- Foot of a bag palletizing robot. It carries the turning arm and houses the cable entry. 200 a year.
- Datum: turning axis, at platform level.
- Platform: eight M24 studs, 100 mm high, at (±272, ±340) and (±340, ±272).
- Waist reducer: its 320 mm output sits on the base at height 257, with twelve M16 threads on a 250 mm circle. An 80 mm cable tube passes through its centre.
- Rotation stop: a 38 mm pin hangs from the turret at radius 278, at the front when the waist is at 0°, down to height 256. It must be stopped both ways beyond ±165° and be replaceable from below, with 62 mm of it in its socket.
- Rear: a 330 x 150 mm connector plate.
- Underside: a 5 mm floor cover, its top at height 24. Above it the harness's clamp hangs from height 152 by two M6 screws at (205, ±33), with +X to the rear.
- Mastering: with the waist at 0°, an 8 mm pin joins turret and base at (243, 0).
- Four M20 swivel lifting eyes lift the whole 1,500 kg.
- Loads: about 8 kN m of tilting, 7.8 kN m of torque, and 28 kN from the stop pin.
- Dusty hall.

The base must turn tilting and torque into stud forces while leaving its middle open for cables. Cast iron suits this: one sand casting gives drum, feet and cable box, and weight low down does no harm.

The drum has a radius of 322 mm and 42 mm walls. Seven 36 mm ribs inside stiffen it, and the eighth place stays open for the harness. The reducer sits in a 5 mm recess on a 31 mm thick neck, with its screws entering from below.

Four feet, 44 mm thick, carry the studs and lifting eyes on milled pads. Six gussets run from feet to drum, and the cable box stiffens the rear.

The stop lug is 58 mm wide at its root. 28 kN from the pin's tip, 58 mm up, gives about 40 MPa there. At -75° a scallop 80 mm wide reaches down to height 186, so the pin can drop 70 mm and leave sideways.

The model, in build123d:

```python
"""Base."""

import math
from functools import cache
from build123d import *

def grid(xs, ys):
    return [(x, y) for x in xs for y in ys]


DRAFT, LEAD_IN = 1.5, 1
FACE_CORD, GROOVE = 3, (4, 2.3)  # O-rings between flat faces, and the width and depth of their grooves
ZERO_PIN = 8  # the waist is mastered at 0 degrees, by a pin in reamed holes of turret and base
PITCH = {3: 0.5, 4: 0.7, 5: 0.8, 6: 1, 8: 1.25, 10: 1.5, 12: 1.75, 16: 2, 20: 2.5, 24: 3}
CLEAR = {3: 3.4, 4: 4.5, 5: 5.5, 6: 6.6, 8: 9, 10: 11, 12: 13.5, 16: 17.5, 24: 28}
BUNDLE_CLAMP = dict(bore=48.3, long=86, high=66, span=66)
DRUM_R, DRUM_FOOT, DRUM_TOP, BASE_WALL = 322, 15, 200, 42
NECK_R, NECK_TOP, NECK_UNDER = 194, 262, 226
FOOT_REACH, FOOT_HIGH, FOOT_PAD = 388, 44, 48
ANCHOR, LIFT_EYE, FOOT_BOSS = (272, 340), 334, 48
LIFT_THREAD = 20
BOX_HALF, BOX_END, BOX_LEAN = 188, 428, 5
PANEL_HIGH = 108
PANEL = (330, 150)
PANEL_WINDOW = (270, 104)
PANEL_SCREWS = [(x, y) for x in (-152, 0, 152) for y in (-65, 65)]
STOP_R = 278
STOP_TOP = 292
STOP_LEDGE = 286
STOP_TIP = 256
EARTH_AT, NECK_RING = (-85, 0), 200  # the earth screw under the neck, the O-ring on top of it
DRAIN_R, DRAIN_Z, DRAIN_D = 90, 242, 8  # the waist's grease leaves under the reducer, toward +Y
BASE_RIB, SPARE_HOLE = 36, (0, -218)
COVER_SEAT = 24
COVER_R = 305
COVER_END = 407
COVER_HALF = 181
BUNDLE_X, BUNDLE_PAD = 205, 152  # the harness's clamp in the base
STOP_DEEP = 62
SCALLOP_TURN, SCALLOP_WIDE, SCALLOP_FLOOR = -75, 80, STOP_TIP - STOP_DEEP - 8  # with the waist turned so far, the pin drops out into a scallop of the base
WAIST_ZERO = (243, 0)
WAIST_OUTPUT = 320
WAIST_FACE = 257
CARRIER_BOLTS = (250, 12, 15)
TUBE_D = 80


def radial(centre, length, angle):
    return centre[0] + length * math.cos(math.radians(angle)), centre[1] + length * math.sin(math.radians(angle))


def circle_of(bolts, centre=(0, 0)):
    across, count, first = bolts
    return [radial(centre, across / 2, first + 360 * k / count) for k in range(count)]


def around(x, y, r):
    """A node of an outline that wraps a boss."""
    return x, y, 0, r


def outline(*nodes):
    """A face of lines and arcs, anticlockwise through corners (x, y, radius) and bosses (see around)."""
    nodes = [(*n, 0, 0)[:4] for n in nodes]
    runs = []
    for a, b in zip(nodes, nodes[1:] + nodes[:1]):
        span = Vector(b[0] - a[0], b[1] - a[1])
        way = span.normalized().rotate(Axis.Z, -math.degrees(math.asin((b[3] - a[3]) / span.length)))
        out = Vector(way.Y, -way.X)
        runs.append([Vector(*a[:2]) + out * a[3], Vector(*b[:2]) + out * b[3], way])
    arcs = []
    for node, before, after in zip(nodes, runs[-1:] + runs, runs):
        back = node[2] * math.tan(math.radians(before[2].get_angle(after[2])) / 2) if node[2] else 0
        before[1], after[0] = before[1] - before[2] * back, after[0] + after[2] * back
        arcs.append([Edge.make_tangent_arc(before[1], before[2], after[0])] if node[2] or node[3] else [])
    return Face(Wire([e for arc, run in zip(arcs, runs) for e in (*arc, Edge.make_line(*run[:2]))]))


def prism(face, low, high):
    return Solid.extrude(Pos(0, 0, low) * face, (0, 0, high - low))


def slab(face, low, high, edge=(0, 0), parting=0, draft=DRAFT):
    """An outline drawn out from its parting with draft both ways; edge: the radii at its low and high rim."""
    parting, halves = min(max(parting, low), high), []
    for end, r in zip((low, high), edge):
        if end != parting:
            half = prism(face, *sorted((parting, end)))
            half = half.draft(half.faces().filter_by(Axis.Z, reverse=True), Plane((0, 0, parting), z_dir=(0, 0, end - parting)), draft)
            halves.append(half.fillet(r, half.faces().sort_by(Axis.Z)[-(end > parting)].edges()) if r else half)
    return halves[0].fuse(*halves[1:]) if halves[1:] else halves[0]


def turned(*profile):
    """A solid about Z from (diameter, z) or (diameter, z, corner radius)."""
    return Solid.revolve(Plane.XZ * outline(*[(p[0] / 2, *p[1:]) for p in profile]), 360, Axis.Z)


def rod(d, low, high, at=(0, 0)):
    return Solid.make_cylinder(d / 2, abs(high - low), Plane((*at, min(low, high))))


def boss(at, d, low, high, parting=0):
    """A round pad with draft away from the parting."""
    heights = sorted({low, min(max(parting, low), high), high})
    root = min(abs(z - parting) for z in heights)
    return Pos(*at) * turned((0, low), *[(d - 2 * (abs(z - parting) - root) * math.tan(math.radians(DRAFT)), z) for z in heights], (0, high))


def bore(d, mouth, floor, at=(0, 0), lead=LEAD_IN):
    """The room of a machined seat, with a lead-in at its mouth."""
    way = math.copysign(lead, floor - mouth)
    return Pos(*at) * turned((0, mouth), (d + 2 * lead, mouth), (d, mouth + way), (d, floor), (0, floor))


def groove(ring, face, way):
    """The room of an O-ring of that bore in a face that looks toward +Z (way 1) or -Z."""
    floor = face - way * GROOVE[1]
    return rod(ring + FACE_CORD + GROOVE[0], face, floor) - rod(ring + FACE_CORD - GROOVE[0], face, floor)


def tapped(size, spots, mouth, end):
    """The rooms of blind tapped holes: the thread, three pitches of tap drill beyond it, and the drill's point."""
    way, core = math.copysign(1, end - mouth), size - PITCH[size]
    floor = end + way * 3 * PITCH[size]
    hole = turned((0, mouth), (size, mouth), (size, end), (core, end), (core, floor), (0, floor + way * 0.18 * core))
    return [Pos(*at) * hole for at in spots]


def drilled(d, spots, low, high):
    return [rod(d, low, high, at) for at in spots]


def cut(*rooms, on=Plane.XY):
    add([on * room for room in rooms], mode=Mode.SUBTRACT)


def blend(part, radius, *shapes):
    """Adds shapes to the part being built, with a cast fillet where they meet it."""
    add(shapes)
    fillet(part.edges(Select.NEW), radius)


def clamp_screws(clamp, at=(0, 0), heading=0):
    """The two screws of a harness clamp whose bore points that way."""
    return [radial(at, clamp["span"] / 2, heading + side) for side in (-90, 90)]


UPRIGHT = Plane((0, 0, 0), x_dir=(1, 0, 0), z_dir=(0, 1, 0))  # faces +Y, with its own Y pointing down; for the drain's cross hole
QUARTERS = [Rot(0, 0, 90 * k) for k in range(4)]
ANCHORS = [(sx * x, sy * y) for x, y in (ANCHOR, ANCHOR[::-1]) for sx, sy in grid((1, -1), (1, -1))]
LIFT_EYES = grid((LIFT_EYE, -LIFT_EYE), (LIFT_EYE, -LIFT_EYE))
PANEL_FACE = Plane((BOX_END + 2 - PANEL_HIGH * math.tan(math.radians(BOX_LEAN)), 0, PANEL_HIGH), x_dir=(0, 1, 0), z_dir=Vector(1, 0, 0).rotate(Axis.Y, -BOX_LEAN))
COVER_SCREWS = circle_of((2 * COVER_R - 18, 8, 0))[1:] + grid((COVER_END - 10,), (-110, 110))
BUNDLE_SCREWS = clamp_screws(BUNDLE_CLAMP, (BUNDLE_X, 0), 0)


def cover_outline(play=0):
    r, end, half = COVER_R + play, COVER_END + play, COVER_HALF + play
    neck = math.sqrt((r + 2) ** 2 - half**2)
    return outline(around(0, 0, r), (neck, -half, 20), (end, -half, 20), (end, half, 20), (neck, half, 20))


def scallop(wall=0):
    """Open to the drum's rim, so that the stop pin leaves sideways"""
    plan = outline(*[around(-r, 0, SCALLOP_WIDE / 2 + wall) for r in (STOP_R + 6, DRUM_R + 20)])
    return Rot(0, 0, SCALLOP_TURN) * slab(plan, SCALLOP_FLOOR - wall, NECK_UNDER, (6 + wall, 0), NECK_UNDER, 3)


@cache
def base_skin(stock=0):
    gusset_root, gusset_tip = Vector(150, -272), Vector(204, -FOOT_REACH)
    run = gusset_tip - gusset_root
    with BuildPart() as base:
        add(turned((0, DRUM_FOOT), (2 * DRUM_R, DRUM_FOOT), (2 * DRUM_R - 10, DRUM_TOP, 16), (2 * NECK_R + 4, DRUM_TOP + 16, 22), (2 * NECK_R, NECK_TOP + stock), (0, NECK_TOP + stock)))
        pad = outline((120, -206, 6), (gusset_tip.X, -FOOT_REACH, 10), (FOOT_REACH, -FOOT_REACH, 92), (FOOT_REACH, -gusset_tip.X, 10), (206, -120, 6))
        web = Plane(gusset_root, x_dir=run, z_dir=(0, 0, 1))
        gusset = slab(outline((-20, 1.5), (run.length - 9, 1.5), (run.length - 19, 27), (-20, 27)), 20, DRUM_TOP)
        gusset = gusset.split(Plane((run.length - 14, 0, FOOT_HIGH - 10), z_dir=(1.55, 0, 1)), Keep.BOTTOM).split(Plane.XY.offset(DRUM_TOP - 8), Keep.BOTTOM)
        gusset = web * gusset.fillet(7, [e for e in gusset.edges() if 0.7 < abs((e % 0.5).Z) < 0.9 and e.length > 100])
        for quarter in QUARTERS:
            gussets = [quarter * g for g in (gusset, gusset.mirror(Plane((0, 0, 0), z_dir=(1, 1, 0))))]
            blend(base, 8, quarter * slab(pad, 0, FOOT_HIGH, (0, 4.5)), *[g for g in gussets if g.center().X < 250])
        blend(base, 8, slab(outline((STOP_R - 56, -29, 20), (STOP_R + 34, -29, 20), (STOP_R + 34, 29, 20), (STOP_R - 56, 29, 20)), DRUM_TOP - 10, STOP_TOP, (0, 12), draft=3))  # waist stop
        cut(Plane.XZ * prism(outline((STOP_R - 60, STOP_LEDGE), (STOP_R - 16, STOP_LEDGE, 8), (STOP_R - 4, STOP_TOP + 1), (STOP_R - 60, STOP_TOP + 1)), -40, 40), scallop())
        box = outline((150, -BOX_HALF - 12, 30), (BOX_END - 2, -BOX_HALF - 12, 30), (BOX_END - 2, BOX_HALF + 12, 30), (150, BOX_HALF + 12, 30))
        add(slab(box, DRUM_FOOT, DRUM_TOP + 3, (0, 8), draft=BOX_LEAN))
        if stock:
            add([quarter * prism(pad, -stock, 0) for quarter in QUARTERS])
        add([boss(at, FOOT_BOSS, 30, FOOT_PAD + stock) for at in ANCHORS + LIFT_EYES])
        with BuildSketch(PANEL_FACE):
            RectangleRounded(PANEL[0] + 4, PANEL[1] + 4, 8)
        extrude(amount=-12)
    return base.part


@cache
def base_room(stock=0):
    """The hollow under the base, its ribs left standing, with the connector window"""
    inside = 2 * (DRUM_R - BASE_WALL)
    with BuildPart() as room:
        add(turned((0, -40), (inside + 4, -40), (inside - 10, DRUM_TOP - BASE_WALL, 14), (320, DRUM_TOP - 6, 12), (312, NECK_UNDER + 4, 8), (290, NECK_UNDER + 4), (288, NECK_UNDER - stock), (0, NECK_UNDER - stock)))
        rib = Plane.XZ * prism(outline((166, 260), (166, 140), (250, 34), (330, 34), (330, 260)), -BASE_RIB / 2, BASE_RIB / 2)
        cut(*[Rot(0, 0, turn) * rib for turn in range(45, 360, 45)], scallop(BASE_RIB))
        end, half = BOX_END - BASE_WALL, BOX_HALF - BASE_WALL + 8
        add(slab(outline((200, -half, 34), (end, -half, 34), (end, half, 34), (200, half, 34)), -40, DRUM_TOP - BASE_WALL - 2, (0, 8), draft=BOX_LEAN))
        with BuildSketch(PANEL_FACE.offset(20)):
            RectangleRounded(*PANEL_WINDOW, 12)
        extrude(amount=-70)
        add(slab(cover_outline(2), -40, COVER_SEAT, parting=COVER_SEAT, draft=-DRAFT))
        cut(slab(outline(*[around(*at, 18) for at in BUNDLE_SCREWS]), BUNDLE_PAD - stock, DRUM_TOP, parting=DRUM_TOP))
    return room.part


@cache
def make_base():
    with BuildPart() as base:
        add(base_skin())
        cut(base_room())
        cut(bore(WAIST_OUTPUT, NECK_TOP, WAIST_FACE), bore(TUBE_D, NECK_UNDER, NECK_TOP), groove(NECK_RING, WAIST_FACE, 1))
        cut(*drilled(CLEAR[16], circle_of(CARRIER_BOLTS), NECK_UNDER, NECK_TOP), *drilled(CLEAR[24], ANCHORS, 0, FOOT_PAD))
        cut(*drilled(LIFT_THREAD, LIFT_EYES, 0, FOOT_PAD), *tapped(8, [EARTH_AT], NECK_UNDER, NECK_UNDER + 17))
        cut(*tapped(6, PANEL_SCREWS, 0, -12), on=PANEL_FACE)
        cut(*tapped(6, COVER_SCREWS, COVER_SEAT, COVER_SEAT + 14), *tapped(6, BUNDLE_SCREWS, BUNDLE_PAD, BUNDLE_PAD + 14))
        cut(rod(ZERO_PIN, STOP_LEDGE - 20, STOP_LEDGE, WAIST_ZERO), *tapped(10, [SPARE_HOLE], DRUM_TOP + 16, DRUM_TOP - 2), rod(DRAIN_D, DRAIN_Z, WAIST_FACE, (0, DRAIN_R)))
        cut(rod(12 - PITCH[12], DRAIN_R - DRAIN_D / 2, NECK_R, (0, -DRAIN_Z)), rod(12, NECK_R - 14, NECK_R + 4, (0, -DRAIN_Z)), on=UPRIGHT)
    return base.part


result = make_base()
```
